Air enters a fan wheel through a fixed ring that hangs under the box's cover. Please design that ring, for 980 m³/h with little loss.

Datum: the cover's underside, on the fan's axis. The cover has a bore of 280 mm and holes at radius 157: four for M4 screws at 12°, 102°, 192° and 282°, and four of 3.3 mm midway between. The M4 screws come from above and hold a finger screen and the guard of a dust filter; there is no access below.

The wheel's eye has a bore of 223 mm at its rim, 34 mm below the datum, and stays cylindrical to 45 mm. Ring and wheel should overlap by 10 mm or more, with a radial gap of 2.5 to 4.5 mm. Indoor air, 1,500 a year.

A round, smoothly curved piece in these numbers suits spinning: one mandrel, no press tool. I take 1.5 mm 5052 aluminium.

The throat follows from the wheel. Half of the eye's 223 mm bore, less 3.5 mm of gap and 1.5 mm of metal, gives a throat of 106.5 mm radius. At 980 m³/h the air passes it at 7.6 m/s. A bell of 31.5 mm radius on the air side leads in from the flange, so the flow doesn't break away at a sharp edge. The ring reaches about 46 mm down and overlaps the wheel by 12 mm.

It is spun as a cup and its floor is cut out, which leaves the free edge turned in by 0.5 mm. The flange reaches to 166 mm radius, outside all eight holes. Four of these are 5.4 mm, for M4 clinch nuts, because nobody can hold a loose nut below.

CAD program (CadQuery, mm):

```python
"""Inlet ring."""

import cadquery as cq

SPUN = 1.5  # aluminium of the cover, inlet ring and wheel
RIVET_HOLE = 3.3
CLINCH_HOLE = 5.4
RING_R, BELL_R, RING_H = 166, 30, 45
GUARD_SCREW_R = 157
GUARD_TURN = 12
WHEEL_EYE_R = 112
EYE_GAP = 3.5
MANDREL_R, TRIM = 3, 0.5  # shroud and inlet ring are spun as cups, and their floors cut out
THROAT_R = WHEEL_EYE_R - TRIM - EYE_GAP - SPUN


def holes(count, start, d):
    """The holes for fasteners on the guard's screw circle."""
    return (
        cq.Workplane("XY")
        .polarArray(GUARD_SCREW_R, start, 360, count)
        .circle(d / 2)
        .extrude(2 * SPUN, both=True)
    )


bell_outer = BELL_R + SPUN
floor_outer = MANDREL_R + SPUN

ring = (
    cq.Workplane("XZ")
    .moveTo(RING_R, 0)
    .lineTo(THROAT_R + bell_outer, 0)
    .tangentArcPoint((-bell_outer, -bell_outer))
    .lineTo(THROAT_R, -RING_H + MANDREL_R)
    .tangentArcPoint((-MANDREL_R, -MANDREL_R))
    .lineTo(0, -RING_H)
    .lineTo(0, -RING_H - SPUN)
    .lineTo(THROAT_R - MANDREL_R, -RING_H - SPUN)
    .tangentArcPoint((floor_outer, floor_outer))
    .lineTo(THROAT_R + SPUN, -bell_outer)
    .tangentArcPoint((BELL_R, BELL_R))
    .lineTo(RING_R, -SPUN)
    .close()
    .revolve(360, (0, 0, 0), (0, 1, 0))
)
ring = ring.cut(cq.Workplane("XY").circle(THROAT_R - TRIM).extrude(-2 * RING_H))
ring = ring.cut(holes(4, GUARD_TURN, CLINCH_HOLE))
ring = ring.cut(holes(4, GUARD_TURN + 45, RIVET_HOLE))

result = ring
```
